We need feet for stainless tanks that stand on a steel bracket, four to a tank and 960 a year.

The tank's floor is a 5 mm disc of 304, 288 mm across, and its underside must stand 20 mm above the bracket. Each foot's centre is 122 mm from the tank's axis. A flat heater, 200 mm across, is glued under the floor and must stay clear. M8 screws come up through the bracket and reach 13 mm above it.

A full tank weighs 1,000 N. Its stirrer can twist it with 30 N m. Spilt resin is wiped off with solvent.

The foot is a round of 304, the same steel as the floor, so it can be welded on without a rust-prone joint. It is turned to 20 mm diameter and 20 mm length.

On its 122 mm radius it stays 12 mm from the heater, which leaves room for the weld. The M8 thread goes right through: this is quicker than a blind hole, and the 13 mm screw can't bottom. The wall round the thread is 6 mm. A 1 mm chamfer removes the lower edge.

Loads are small. A quarter of the weight, 250 N, on the 204 mm² of end face is 1.2 MPa. The stirrer's twist adds 30,000 / (4 × 122) = 61 N sideways on each foot.

The model, in CadQuery:

```python
"""Tank foot."""

import cadquery as cq

TANK_FOOT = 20
FOOT_STUD = 20

result = (
    cq.Workplane("XY")
    .circle(FOOT_STUD / 2)
    .circle(8 / 2)
    .extrude(-TANK_FOOT)
    .faces("<Z")
    .edges("%CIRCLE")
    .edges(cq.selectors.RadiusNthSelector(-1))
    .chamfer(1)
)
```
